- Job: lower half of a drone's hub. With a second plate 17 mm above, it clamps eight radial arm tubes and carries the craft's body underneath.
- Datum: hub axis; angles from +x.
- Arms every 45° from 0°. Each has four M3 clamp screws, at 40 and 75 mm along the arm and 10 mm to either side.
- Body posts below: M3 at (±68, ±53) mm.
- The motor wires, 24 of 2 mm, leave the tubes 36 mm from the axis and turn down through the middle.
- A harness, 14 wires of 1 mm, runs up through the middle from the power board to the flight controller.
- A ribbon lead 10.4 mm wide passes down at radius 59 mm, 247.5°.
- An eight-sided dome stands on top, 175 mm across flats, corners over the arms. Four tenons, 3.6 mm radially x 5 mm, enter at radius 74.5 mm, at 22.5° and every 90° on.
- An M5 bulkhead aerial stands outside the dome at radius 93 mm, -22.5°; its lead needs a 5 mm grommet hole at radius 82 mm.
- Load per arm: 18 N up, at up to 475 mm.
- Dry outdoor use; 60 a year.

Everything that meets this piece does so through holes or a flat face, so it is a flat profile: 1.5 mm 7075-T6, laser-cut, tumbled and anodised.

Each arm levers on its clamps. The inner one takes 18 x (475 - 75) / 35 = 206 N, so the metal round the clamp screws stays whole and the openings go elsewhere.

The outline is an octagon, 96 mm to its corners before rounding, with the corners over the arms. That makes it 177 mm across flats and leaves a ledge of about 1 mm outside the dome. One small ear carries the aerial beyond that edge.

A 62 mm eye lets the wires turn down just inside the tube ends. Eight windows of 19 x 18 mm between the arms save about 11 g, and one of them passes the ribbon. The tenon slots have 0.4 mm of play and the screw holes are 3.4 mm, so that 32 screws can find their places together.

The model, in build123d:

```python
"""Lower hub plate."""

import math
from build123d import *

M3_CLEAR = 3.4
CORNER = 2  # half the radius of the windows' corners
COAX_GROMMET = (5, 3, 1.5, 8, 1.5)
ARM_COUNT, ARM_STEP, FRONT = 8, 45, -90
ARM_ROOT = 36
HUB_T = 1.5
HUB_LOW_R = 96
HUB_LOW_EYE = 62
HUB_WINDOW_R, HUB_WINDOW = 59, (19, 18)
CLAMP_T = 8
CLAMP_SCREWS = 20
CLAMP_AT = (ARM_ROOT + CLAMP_T / 2, 75)
POST_X = 68
POST_Y = 53
AERIAL_AT, AERIAL_R, AERIAL_HOLE, COAX_R = -22.5, 93, 5.3, 82
LUG_AT = [ARM_STEP / 2 + 90 * k for k in range(4)]
TENON_R = 74.5
TENON = (3.6, 5)
SIDES = (-1, 1)


def polar(r, angle):
    return r * math.cos(math.radians(angle)), r * math.sin(math.radians(angle))


def holes(points, d):
    """Round holes in the sketch that is being drawn."""
    return [Pos(*p) * Face(Wire.make_circle(d / 2)) for p in points]


CORNERS = [(s * POST_X, t * POST_Y) for s in SIDES for t in SIDES]
ARM_ANGLES = [FRONT + ARM_STEP * k for k in range(ARM_COUNT)]
CLAMP_HOLES = [tuple(Vector(r, s * CLAMP_SCREWS / 2).rotate(Axis.Z, a))[:2] for a in ARM_ANGLES for r in CLAMP_AT for s in SIDES]


def hub_plate(radius, eye, windows):
    """What both plates share: the octagon, its eye, the clamp holes, the lugs' slots and windows between the arms."""
    with BuildSketch(mode=Mode.PRIVATE) as plate:
        RegularPolygon(radius, ARM_COUNT)
        fillet(plate.vertices(), 10)
        Circle(eye / 2, mode=Mode.SUBTRACT)
        add(holes(CLAMP_HOLES, M3_CLEAR), mode=Mode.SUBTRACT)
        with Locations(*[Location(polar(TENON_R, a), a) for a in LUG_AT]):
            Rectangle(TENON[0] + 0.4, TENON[1] + 0.4, mode=Mode.SUBTRACT)
        with Locations(*[Location(polar(HUB_WINDOW_R, a), a) for a in windows]):
            RectangleRounded(*HUB_WINDOW, 2 * CORNER, mode=Mode.SUBTRACT)
    return plate.sketch


BETWEEN_ARMS = [AERIAL_AT + ARM_STEP * k for k in range(ARM_COUNT)]

with BuildPart() as plate:
    with BuildSketch():
        add(hub_plate(HUB_LOW_R, HUB_LOW_EYE, BETWEEN_ARMS))
        with Locations(polar(AERIAL_R, AERIAL_AT)):
            Circle(6)
            Circle(AERIAL_HOLE / 2, mode=Mode.SUBTRACT)
        add(holes(CORNERS, M3_CLEAR) + holes([polar(COAX_R, AERIAL_AT)], COAX_GROMMET[0]), mode=Mode.SUBTRACT)
    extrude(amount=HUB_T)

result = plate.part
```
